This part joins a ball nut to a hollow rod inside a 32 mm barrel and stops both from turning. We build 1,000 a year.

Datum: the nut's front shoulder, forward positive. The nut's body behind it is 23.98 mm in diameter, with an M18x1 nose 8 mm long. The 10 mm screw passes through, and at assembly so does the 11.9 mm ring on its tip. The rod's end face sits at 15 mm; its bore is 12 mm, with a 0.3 mm chamfer there. From that face the rod has a 14.48 mm pilot for 5.5 mm, M16x1 up to 17 mm, then 15.98 mm. Nut and rod must line up.

It carries a slit wear band 5.6 mm wide, 29 mm inside, and two round-ended keys, 5.94 x 18 x 7 mm, that reach a radius of 18 mm at top and bottom. Two magnets, 5 mm in diameter and 4 mm long, face the switches left and right. An end bumper meets the front at 36 mm.

Thrust is 350 N both ways, torque 0.62 N m.

Threads alone would let nut and rod lean, so each gets at least one plain bore beside its thread. A 24 mm skirt, 6 mm deep, centres the nut. Bores of 14.5 and 16 mm, one at each end of the rod's thread, centre the rod. I turn it from 6061, with both rod bores in one chucking.

In a push the rod's end bears on a shoulder at 15 mm: about 40 mm² of contact, or 350 / 40 = 9 N/mm². A 2 mm relief ends the rod thread before the front bore.

The outside is 31.4 mm, so the band touches the barrel's bore and the metal does not. Its groove is 5.8 mm wide and leaves 2.5 mm of wall over the nut. The key pockets are milled with round ends, 5.88 mm wide for a press fit, and their floors at a radius of 11 mm leave 2.8 mm over the thread relief. The magnets go in 5.1 mm holes from the front, between the pockets.

The part in CadQuery (millimetres):

```python
"""Piston. Its skirt centres the ball nut; a bore at each end of the thread centres the rod."""

import math
import cadquery as cq

PITCH = {2.5: 0.45, 3: 0.5, 4: 0.7, 5: 0.8, 6: 1, 8: 1, 10: 1.25, 13: 1, 16: 1, 18: 1, 23: 1, 24: 1}
TIGHT = 0.06
ENTRY_L, ENTRY_SLOPE = 0.8, math.tan(math.radians(30))  # the mouth of the bore that takes the ball nut
PILOT_L = 3
BORE = 32
KEYWAY_W = 6
NUT_D = 24
NUT_THREAD = 18
NUT_TAP_L = 10
PISTON_D, PISTON_L, PISTON_BORE, SKIRT_L = 31.4, 36, 12.5, 6
BAND_AT, BAND_W, BAND_ROOT = -3, 5.8, 29
GUIDE_AT = 22
GUIDE_W = KEYWAY_W - 0.06
GUIDE_L = 18
GUIDE_FLOOR = 11
MAGNET_HOLE_D = 5.1
MAGNET_AT = 24
MAGNET_SPOTS = [(12, 0), (-12, 0)]
ROD_D = 16
ROD_IN = 21
ROD_PILOT_D = 14.5
ROD_REGISTER_L = 4
ROD_RELIEF_D = 16.4
ROD_SEAT = PISTON_L - ROD_IN
RELIEF_W = 2
ROD_TAP_FROM, ROD_TAP_TO = PISTON_L - ROD_REGISTER_L - RELIEF_W, ROD_SEAT + PILOT_L + 2 * PITCH[ROD_D]


def turned(points):
    """Revolves an outline of (diameter, z) about Z."""
    outline = [(d / 2, z) for d, z in points]
    return cq.Workplane("XZ").polyline(outline).close().revolve(360, (0, 0), (0, 1))


# The core hole of each thread goes two pitches further than the thread.
NUT_CORE_D, NUT_CORE_TO = NUT_THREAD - PITCH[NUT_THREAD], NUT_TAP_L + 2 * PITCH[NUT_THREAD]
ROD_CORE_D, ROD_CORE_TO = ROD_D - PITCH[ROD_D], ROD_TAP_TO - 2 * PITCH[ROD_D]

piston = turned([
    # skirt and nut thread
    (NUT_D + 2 * ENTRY_L * ENTRY_SLOPE, -SKIRT_L),
    (NUT_D, -SKIRT_L + ENTRY_L),
    (NUT_D, 0),
    (NUT_THREAD, 0),
    (NUT_THREAD, NUT_TAP_L),
    (NUT_CORE_D, NUT_TAP_L),
    (NUT_CORE_D, NUT_CORE_TO),
    (PISTON_BORE, NUT_CORE_TO),
    # rod seat, pilot, thread, relief and register
    (PISTON_BORE, ROD_SEAT),
    (ROD_PILOT_D, ROD_SEAT),
    (ROD_PILOT_D, ROD_CORE_TO),
    (ROD_CORE_D, ROD_CORE_TO),
    (ROD_CORE_D, ROD_TAP_TO),
    (ROD_D, ROD_TAP_TO),
    (ROD_D, ROD_TAP_FROM),
    (ROD_RELIEF_D, ROD_TAP_FROM),
    (ROD_RELIEF_D, ROD_TAP_FROM + RELIEF_W),
    (ROD_D, ROD_TAP_FROM + RELIEF_W),
    (ROD_D, PISTON_L),
    # outside, with the band groove
    (PISTON_D, PISTON_L),
    (PISTON_D, BAND_AT + BAND_W),
    (BAND_ROOT, BAND_AT + BAND_W),
    (BAND_ROOT, BAND_AT),
    (PISTON_D, BAND_AT),
    (PISTON_D, -SKIRT_L),
])

magnet_holes = (
    cq.Workplane("XY", origin=(0, 0, MAGNET_AT))
    .pushPoints(MAGNET_SPOTS)
    .circle(MAGNET_HOLE_D / 2)
    .extrude(PISTON_L - MAGNET_AT)
)
piston = piston.cut(magnet_holes)

for side in (1, -1):
    guide_pocket = (
        cq.Workplane("XZ")
        .workplane(offset=side * GUIDE_FLOOR)
        .center(0, GUIDE_AT)
        .slot2D(GUIDE_L + 0.1, GUIDE_W - TIGHT, 90)
        .extrude(side * (BORE / 2 - GUIDE_FLOOR))
    )
    piston = piston.cut(guide_pocket)

result = piston
```
